An acoustic transducer stands beside a lander's sphere, on top of two masts. This part joins them, and also carries the transducer's guard. Take the transducer's axis at the part's underside as datum, x away from the sphere, mm.

The masts are 18 in diameter, at (−52, ±75), each tapped M10 from above. The transducer has a base of 106, four M6 threads 12 deep on a 76 circle at 45°, and a tail of 20 in diameter that runs down through the part with its cable. Six guard posts have M6 studs 14 long, on a 138 circle, the first at 30° from x.

A shove of 300 N toward the sphere reaches the guard 77 above the part's top face. The sphere's surface is 142 inward. The part lives in sea water for a year at a time. We build 20 a year.

Cut from acetal plate in one set-up, the seat needs no protection from the sea and keeps the titanium parts on it apart.

Thickness is 30. That gives the guard's studs 15 of thread in blind holes 17 deep. It is ample for bending: the shove acts about 107 above the underside, so 300 × 0.107 = 32 N m. Across the mast holes, the section of 154 by 30 carries this with 1.4 MPa.

The outline reaches 82 inward and 88 to each side, to surround the mast bolts. Its outer corners are cut back to a nose 96 wide, which still leaves 11 of material outside the nearest guard threads.

The tail has a bore of 21. All holes run vertically, so the outline and every hole are cut from one side. Washers should spread the bolts' load, as acetal creeps.

The part in FreeCAD (millimetres):

```python
"""Transducer seat."""

import math
import FreeCAD as App
import Part
from FreeCAD import Vector

LINK_X = 298
LEG_Y = 75
SONAR_X = 350
SONAR_SCREW_R = 38
SONAR_TAIL_D = 20
SEAT_T, SEAT_IN, SEAT_Y, SEAT_KNEE, SEAT_OUT, SEAT_NOSE_Y = 30, -82, 88, 15, 74, 48
GUARD_POST_R = 69
GUARD_POSTS = 6
GUARD_SEAT_THREAD = 17
SEAT_BORE = SONAR_TAIL_D + 1
CLEARANCE = {1.6: 1.8, 2.5: 2.9, 3: 3.4, 4: 4.5, 5: 5.5, 6: 6.6, 8: 9, 10: 11, 12: 13}
SIDES = (1, -1)


def polar(r, angle):
    return r * math.cos(math.radians(angle)), r * math.sin(math.radians(angle))


def circle_of(r, count, first=0):
    return [polar(r, first + 360 * k / count) for k in range(count)]


def bore(points, d, depth, way=(0, 0, -1)):
    """Holes of diameter d that start at the points and run that way."""
    return [Part.makeCylinder(d / 2, depth, Vector(*p), Vector(*way)) for p in points]


def at_height(points, z):
    return [(x, y, z) for x, y in points]


GUARD_HOLES = circle_of(GUARD_POST_R, GUARD_POSTS, 30)
SONAR_SCREWS = circle_of(SONAR_SCREW_R, 4, 45)

half = [(SEAT_IN, SEAT_Y), (SEAT_KNEE, SEAT_Y), (SEAT_OUT, SEAT_NOSE_Y)]
outline = [Vector(x, -y, 0) for x, y in half] + [Vector(x, y, 0) for x, y in half[::-1]]
plate = Part.Face(Part.makePolygon(outline + outline[:1])).extrude(Vector(0, 0, SEAT_T))

holes = bore([(LINK_X - SONAR_X, s * LEG_Y, SEAT_T) for s in SIDES], CLEARANCE[10], SEAT_T)
holes += bore(at_height(SONAR_SCREWS, SEAT_T), CLEARANCE[6], SEAT_T)
holes += bore([(0, 0, SEAT_T)], SEAT_BORE, SEAT_T)
holes += bore(at_height(GUARD_HOLES, SEAT_T), 6, GUARD_SEAT_THREAD)

result = plate.cut(holes)
Part.show(result)
```
